This ring clamps a crossed roller bearing in the top of a robot's column and carries the bolt that stops the arm's swing. It stays in view.

Heights are from the column's top face.

- The bearing lies in a 100 mm bore with its upper end at −3 mm. Its outer race spans 87 to 100 mm in diameter; the inner race turns.
- The column has eight M4 threads on a 109 mm circle, the first 22.5° from straight ahead.
- A boss of the arm, 80 mm in diameter, turns inside the ring. The arm's underside is at +15 mm.
- The stop bolt is M8, on a 97 mm circle, 135° from straight ahead. It takes a sideways blow of about 7 kN.
- Outside diameter: no more than 125 mm. 400 a year.
- The bearing must be clamped without play.

To clamp the race and not the column, the ring's spigot must touch first. The spigot reaches down to −3 mm, while the flange stays 0.15 mm off the column, so the screws' force goes into the race.

- **Spigot:** 99.96 mm, centred in the bearing's own bore, where it also takes the blow's side force. It presses from 88 mm outward, so only on the outer race.
- **Bore:** 82 mm, 1 mm a side round the arm's boss.
- **Height:** the top is at 14.5 mm, 0.5 mm under the arm. That gives the M8 a blind thread 10 mm deep.
- **Screws:** eight counterbored holes. The blow's moment loads each with 7,000 x 48.5 / 54.5 / 8 = 780 N; the bolt stands midway between two of them.

It is turned from stainless 303, which needs no paint on its visible 121 mm rim.

The model, in CadQuery:

```python
"""Shoulder ring."""

import math
import cadquery as cq

FIT = 0.04  # comes off a pilot that has no fit of its own
PITCH = {2.5: 0.45, 3: 0.5, 4: 0.7, 5: 0.8, 6: 1, 8: 1.25}
CLEAR = {3: 3.4, 4: 4.5, 5: 5.5, 6: 6.6, 8: 9}
BEARING_W = 13
NIP = 0.15  # ring and hub stop short by this, so that their screws clamp the bearing

# z = 0 is the housing's face, +z points to the arm that it turns, +x to the middle of its range.
bore = 70  # crossed roller bearing
outside = 100
sunk = 16  # the bearing's depth in the housing
ring_d = 121
ring_h = 14.5
ring_circle = 109
stop_circle = 97
bolt_at = 135  # degrees on the ring; the lug lies opposite
bolt = 8
hub_face = BEARING_W - sunk

# It presses on the bearing's outer ring, and is centred by a spigot, as the bearing lies wholly in the housing.
spigot_r = (outside - FIT) / 2
ring_r = ring_d / 2
mouth_r = (outside - 12) / 2
bore_r = (bore + 12) / 2
lip = hub_face + 1
edge = 0.5
bore_edge = 0.3

ring = (
    cq.Workplane("XZ")
    .polyline([
        (spigot_r - edge, hub_face),
        (spigot_r, hub_face + edge),
        (spigot_r, NIP),
        (ring_r - edge, NIP),
        (ring_r, NIP + edge),
        (ring_r, ring_h - edge),
        (ring_r - edge, ring_h),
        (bore_r + bore_edge, ring_h),
        (bore_r, ring_h - bore_edge),
        (bore_r, lip + bore_edge),
        (bore_r + bore_edge, lip),
        (mouth_r, lip),
        (mouth_r, hub_face + bore_edge),
        (mouth_r + bore_edge, hub_face),
    ])
    .close()
    .revolve(360, (0, 0), (0, 1))
)

# Screws to the housing
ring = (
    ring.copyWorkplane(cq.Workplane("XY", origin=(0, 0, ring_h)))
    .polarArray(ring_circle / 2, 22.5, 360, 8)
    .cboreHole(CLEAR[4], 8, 4.5)
)

# Stop bolt. Threads are drawn at their major diameter.
depth = bolt + 2
core = round(bolt - PITCH[bolt], 1) / 2
drill_depth = depth + round(2 * PITCH[bolt], 1)  # to the end of the full diameter
point = 140  # of the drill
tip = drill_depth + core * math.tan(math.radians(90 - point / 2))
x = stop_circle / 2 * math.cos(math.radians(bolt_at))
y = stop_circle / 2 * math.sin(math.radians(bolt_at))

stop_hole = (
    cq.Workplane("XZ", origin=(x, y, ring_h))
    .polyline([
        (0, 0),
        (bolt / 2, 0),
        (bolt / 2, -depth),
        (core, -depth),
        (core, -drill_depth),
        (0, -tip),
    ])
    .close()
    .revolve(360, (0, 0), (0, 1))
)

result = ring.cut(stop_hole)
```
